The dirt basket of a pool robot is emptied from below, so its floor must come off by hand and go back only one way. Datum is the middle of the cage's foot, y toward the rear. The foot measures 242 x 109.4 mm with 12 mm corners; the cage leans forward by 9°, and its wall is 2 mm thick with 0.3 mm of mesh inside. Its ends carry barbs 10 mm wide at y = -4, flat on top 27 mm up, with tips 123.2 mm from the middle. Two ribs, 6 mm wide and 3 mm proud, stand on the front at x = ±53. The chassis inlet opens 170.5 x 28.5 mm, centred at y = 34, with its rim 3 mm below the foot. Sloping ribs in the chassis lead the basket down to a seat 248.2 mm wide, from y = -58.7 to 57.7. A rubber flap 170 mm wide and 1.5 mm thick, with three 6 mm holes 60 mm apart and 32.5 mm from its free edge, shuts the way in; 2.9 mm screws and 9 mm washers hold it. The basket holds 1 kg of wet dirt and passes 10 m³/h. 30,000 a year.

Clips that bend at every emptying call for PP, moulded with the floor in one piece.

- The plate is 3 mm thick and fills the space between cage and inlet. A rim 6 mm high surrounds the foot; two notches in it accept the cage's ribs one way round only.
- Each clip is 20 mm wide and 2 mm thick, with a window that catches the barb. It bends 1.6 mm over 21 mm, a strain of 3 x 2 x 1.6 / (2 x 21²) = 1.1%. Each carries 5 N of dirt. Finger tabs open them, and a rib behind each barb keeps a squeeze on the cage from freeing it.
- The mouth is 164 x 22 mm, where water runs at about 0.8 m/s. Its collar rises 14 mm, and round it the floor holds 203 cm² x 1.4 cm = 0.28 litre of settled dirt below the flap. A full load of 1 kg is about 0.5 litre as wet sand and covers the flap by some 9 mm. Under water that presses on it with about 90 Pa, far below the pump's 3.4 kPa.
- Underneath, a spigot 5 mm long tapers by 18°. Its tip has a little over 2 mm to spare on each side of the inlet, and the chassis ribs bring it there.
- Three posts have collars 1.3 mm high. The washers seat on these and squeeze the flap by 0.2 mm, no more.

CAD program (FreeCAD, mm):

```python
"""Basket floor. Clips on under the cage. The origin lies on the ground under the robot; the middle of the cage's foot is at BASKET_AT."""

import math
import FreeCAD as App
import Part
from FreeCAD import Vector

DRAFT = 0.6
ST29 = (2.9, 2.3, 3.2, 6.5)
PILOT = 1
BOSS = 3
COLLAR_D = 5.8
SQUEEZE = 0.2
INLET_Z = 38
BASKET_AT, BASKET_LEAN = (0, -91, 41), 9
CAGE = (121, 54)
CAGE_CORNER = 12
CAGE_WALL = 2
MESH_T = 0.3
TRAY_RIM, TRAY_PLAY, SPIGOT = 6, 0.5, (5, 18)  # spigot: length and taper
CLIP_Y = -95
CLIP = (20, 31, 2)
CLIP_TAB = (4, 11)
BARB_Z = 27
CLIP_WINDOW = (11.5, -7, 0.15)  # wide, and from where to where about the barb's top
KEY_XS, KEY = (-53, 53), (6, 3, 5)  # ribs on the cage's front let the floor on one way only: wide, proud, high
MOUTH_X, MOUTH_YS, MOUTH_Z, FLAP_SCREWS, FLAP_SCREW_Y, FLAP_T = 82, (-68, -46), 55, (-60, 0, 60), -76, 1.5


def tan(angle):
    return math.tan(math.radians(angle))


def span(middle, size):
    return middle - size / 2, middle + size / 2


def grown(ends, by):
    return ends[0] - by, ends[1] + by


def oblong(xs, ys, z, r=0):
    (x0, x1), (y0, y1) = xs, ys
    if not r:
        return Part.makePolygon([Vector(x, y, z) for x, y in ((x0, y0), (x1, y0), (x1, y1), (x0, y1), (x0, y0))])
    centres = [(x1 - r, y1 - r), (x0 + r, y1 - r), (x0 + r, y0 + r), (x1 - r, y0 + r)]
    arcs = [Part.makeCircle(r, Vector(x, y, z), Vector(0, 0, 1), 90 * i, 90 * i + 90) for i, (x, y) in enumerate(centres)]
    edges = []
    for i, arc in enumerate(arcs):
        edges += [arc, Part.makeLine(arc.Vertexes[-1].Point, arcs[(i + 1) % 4].Vertexes[0].Point)]
    return Part.Wire(edges)


def outline(points):
    """A plate with its outline in x and z, from y = 0 to y = -200."""
    corners = [Vector(x, 0, z) for x, z in points]
    return Part.Face(Part.makePolygon(corners + corners[:1])).extrude(Vector(0, -200, 0))


def pad(xs, ys, start, end, r=0, draft=DRAFT):
    """A drafted block, rib or pocket. It narrows from height start to height end."""
    inset = abs(end - start) * tan(draft)
    foot = oblong(xs, ys, start, r)
    head = oblong(grown(xs, -inset), grown(ys, -inset), end, r - inset if r else 0)
    return Part.makeLoft([foot, head], True, True)


def peg(spots, d, start, end, draft=DRAFT):
    """Drafted round bosses or holes."""
    height = abs(end - start)
    along = Vector(0, 0, 1 if end > start else -1)
    return [Part.makeCone(d / 2, d / 2 - height * tan(draft), height, Vector(x, y, start), along) for x, y in spots]


def pilot(spots, screw, mouth, end):
    """Cored holes for thread-forming screws."""
    return peg(spots, screw[PILOT] + 0.1, mouth, end, 0.55)


def both_sides(half):
    return [half, half.mirror(Vector(0, 0, 0), Vector(1, 0, 0))]


FLAP_POSTS = [(x, FLAP_SCREW_Y) for x in FLAP_SCREWS]
CAGE_YS = span(BASKET_AT[1], 2 * CAGE[1] / math.cos(math.radians(BASKET_LEAN)))
TRAY_XS, TRAY_YS = span(0, 2 * (CAGE[0] + TRAY_PLAY)), (CAGE_YS[0] - 1.4, CAGE_YS[1] + 0.4)  # inside the rim; the cage leans over its front


def clip_line(out):
    """A clip from its root to the tip of its tab, so far outside its inner face: x, z."""
    x, top = TRAY_XS[1] + out, BASKET_AT[2]
    lean = lambda z: (1 - 2 * out / CLIP[2]) * z * tan(0.52)
    return [(x + lean(z) + more, top + TRAY_RIM + z) for more, z in ((0, 0), (0, CLIP[1] - TRAY_RIM), (CLIP_TAB[0], CLIP[1] - TRAY_RIM + CLIP_TAB[1]))]


def key_notches():
    return [pad(span(x, KEY[0] + 2), (TRAY_YS[0] - 5, TRAY_YS[0] + 1), BASKET_AT[2] + TRAY_RIM, BASKET_AT[2], 0, 3) for x in KEY_XS]


top, (clip_w, _, clip_t), xs, ys = BASKET_AT[2], CLIP, TRAY_XS, TRAY_YS
back = CAGE[0] - CAGE_WALL - MESH_T - 0.3

clip = pad((xs[1] - 1, xs[1] + 10), span(CLIP_Y, clip_w), top + TRAY_RIM, top + 50)
clip = clip.common(outline(clip_line(0) + clip_line(clip_t)[::-1]))
window_w, window_from, window_to = CLIP_WINDOW
clip = clip.cut(Part.makeBox(4.5, window_w, window_to - window_from, Vector(xs[1] - 0.5, CLIP_Y - window_w / 2, top + BARB_Z + window_from)))

# stands behind the barb, so that a thumb on the cage can't free it
backing = pad((back - 14, back), span(CLIP_Y, 2.2), top, top + BARB_Z + 4, 0, 0.8)
backing = backing.common(outline([(back - 13, top), (back + 1, top), (back + 1, top + BARB_Z - 4), (back - 3, top + BARB_Z + 3), (back - 5, top + BARB_Z + 3)]))

floor = pad(grown(xs, clip_t), grown(ys, clip_t), top + TRAY_RIM, INLET_Z, CAGE_CORNER + clip_t)
floor = floor.cut(pad(xs, ys, top + TRAY_RIM, top, CAGE_CORNER - 0.5))
floor = floor.cut(key_notches())
floor = floor.fuse(both_sides(clip) + both_sides(backing)).removeSplitter()
floor = floor.fuse(pad(grown((-MOUTH_X, MOUTH_X), 2), grown(MOUTH_YS, 2), top, MOUTH_Z, 4)).removeSplitter()
floor = floor.fuse(pad(grown((-MOUTH_X, MOUTH_X), 2.6), grown(MOUTH_YS, 2.6), INLET_Z, INLET_Z - SPIGOT[0], 4, SPIGOT[1])).removeSplitter()  # enters the inlet
floor = floor.cut(pad((-MOUTH_X, MOUTH_X), MOUTH_YS, INLET_Z - SPIGOT[0], MOUTH_Z, 2))
floor = floor.fuse(peg(FLAP_POSTS, ST29[BOSS] + 1, top, MOUTH_Z)).removeSplitter()
floor = floor.fuse(peg(FLAP_POSTS, COLLAR_D, MOUTH_Z, MOUTH_Z + FLAP_T - SQUEEZE, 1)).removeSplitter()
floor = floor.cut(pilot(FLAP_POSTS, ST29, MOUTH_Z + FLAP_T - SQUEEZE, top - 0.5))

result = floor.removeSplitter()
Part.show(result)
```
